Background: one rotary part works two breakers and must never let both latch on. Origin is the shaft axis; z is measured from the panel, in mm.

- Shaft: 12 hexagon. A cross pin supports the part at z 71.75; the handle hub starts at z 93.5.
- Breaker pins: 4 diameter, round-ended, end centres at x ±12, extending outward. Off is y -11.4, z 84.9; on needs y 8. They peak at z 88 when y is -2. Below about y 5 they snap off.
- Travel: 90° each way from both off.
- Stops: x ±29.8 to ±31.3, lower edge y 1.5, top z 81.
- Limit levers: x ±12 to ±26.5, z 76 to 79.6; press them past y 0.7 at each end.
- Board: 20 hole at z 73 to 74.6; switch bodies reach z 81 above y 2.2.
- Loads: 22 N per pin, 2 N m by hand; 3,000 transfers; 50,000 yearly.

Lifting, locking, switching and stopping all depend on one angle, so I put them on one moulding. Acetal slides well on the steel pins without grease.

A 12 mm peg at 24 mm radius does the lifting. After 90° its top is at y 6, which puts the 4 mm pin's centre at y 8. Opposite it is a half-round wall of 14.55 mm radius. Its flat lies on the shaft axis, so in the middle position both pins are held at y -2 or below. At either end the round face bars the unused pin.

A 3 mm blade reaches 31.1 mm from the axis, presses the limit levers and meets the stops. A 2.4 mm plate joins these features. The 18 mm boss passes through the board and gives the hexagon 21 mm of length. Peg and wall are cored to about 2 mm, and the raised features are drafted.

CAD program (build123d, mm):

```python
"""Cam. The peg closes a breaker. It is well out of the way when the locking wall's flat tips the toggle back, so the contacts snap open; the round face keeps them open."""

from math import asin, cos, degrees, hypot, radians, sin, tan
from build123d import *

DRAFT = 0.75  # of moulded walls
CUT = Mode.SUBTRACT


def turned(point, angle, about=(0, 0)):
    """A point of a piece that is turned by angle and has its origin at about."""
    c, s = cos(radians(angle)), sin(radians(angle))
    return about[0] + c * point[0] - s * point[1], about[1] + s * point[0] + c * point[1]


def mirrored(half):
    """The whole outline from its right half, listed upward."""
    return half + [(-x, *rest) for x, *rest in reversed(half)]


SKIN = 2
BAY_Y = -1
AXIS_Y, HUB_D = -8, 17  # handle and motor
TOGGLE = (-9, 63)
OFF = 36
YOKE_TOP = 14
PIN_D = 4
PIN_X = 12
PIN_R = YOKE_TOP + PIN_D / 2
PIN_OFF = BAY_Y + turned((0, PIN_R), OFF, TOGGLE)[0] - AXIS_Y
LOCK_R = hypot(PIN_X, PIN_OFF) - PIN_D / 2
CAM_ARM, CAM_PEG, BLADE_T, BLADE_IN, BLADE_OUT = 24, 6, 3, 20, 31.3
CAM_TOP, CAM_PLATE, LOCK_LOW, BLADE_LOW = 93.2, 90.8, 81.6, 77.8
HEX = 12
CROSS_Z = 70.5
CROSS_D = 2.5
STOP_TOP = 81


def outline(points):
    """A face from its corners; a third number rounds that corner."""
    if sum(a[0] * b[1] - b[0] * a[1] for a, b in zip(points, points[1:] + points[:1])) < 0:
        points = points[::-1]
    with BuildSketch() as face:
        Polygon(*[p[:2] for p in points], align=None)
        for x, y, *radius in points:
            if radius:
                fillet(face.vertices().sort_by_distance((x, y, 0))[0], radius[0])
    return face.sketch


def rect(x0, x1, y0, y1, *r):
    return [(x0, y0, *r), (x1, y0, *r), (x1, y1, *r), (x0, y1, *r)]


def prism(face, start, end, taper=DRAFT):
    """A face or outline extruded from z = start to end, and drafted toward end."""
    with BuildPart() as body:
        extrude(outline(face) if isinstance(face, list) else face, abs(end - start), dir=(0, 0, 1))
        if taper:
            draft(body.faces() - body.faces().filter_by(Plane.XY), Plane.XY, taper)
    return (body.part.mirror(Plane.XY) if end < start else body.part).moved(Pos(0, 0, start))


def post(at, r, start, end, taper=DRAFT):
    """A drafted round with radius r at start."""
    with BuildSketch() as face:
        with Locations(at):
            Circle(r)
    return prism(face.sketch, start, end, taper)


def hexagon(across):
    with BuildSketch() as face:
        RegularPolygon(across / 2, 6, major_radius=False)
    return face.sketch


with BuildPart() as cam:
    with BuildSketch(Plane.XY.offset(CAM_PLATE)):
        Circle(LOCK_R)
        with Locations((0, -CAM_ARM)):
            Circle(BLADE_OUT - CAM_ARM)
        flank = -degrees(asin((LOCK_R + CAM_ARM - BLADE_OUT) / CAM_ARM))
        add(outline(mirrored([turned((BLADE_OUT - CAM_ARM, 0), flank, (0, -CAM_ARM)), turned((LOCK_R, 0), flank)])))
    extrude(amount=CAM_TOP - CAM_PLATE)
    for inset, ends, mode in (0, (CAM_PLATE, LOCK_LOW), Mode.ADD), (SKIN, (LOCK_LOW, CAM_PLATE), CUT):
        with BuildSketch(mode=Mode.PRIVATE) as wall:
            Circle(LOCK_R - inset)
            add(outline(rect(-LOCK_R, LOCK_R, -LOCK_R, inset)), mode=CUT)
        add(prism(wall.sketch, *ends), mode=mode)
    add(post((0, 0), HUB_D / 2 + 0.5, CAM_PLATE, CROSS_Z + CROSS_D / 2))
    add(post((0, -CAM_ARM), CAM_PEG, CAM_PLATE, LOCK_LOW))
    root = BLADE_T / 2 + (CAM_PLATE - STOP_TOP) * tan(radians(DRAFT))
    add(prism(rect(-root, root, 0.2 - BLADE_OUT, -BLADE_IN), CAM_PLATE, BLADE_LOW))  # the blade works the limit switches and meets the stops
    add(post((0, -CAM_ARM), CAM_PEG - SKIN, CAM_TOP, LOCK_LOW + SKIN), mode=CUT)
    add(prism(hexagon(HEX + 0.45), CROSS_Z + CROSS_D / 2, CAM_TOP, 0.55), mode=CUT)

result = cam.part
```
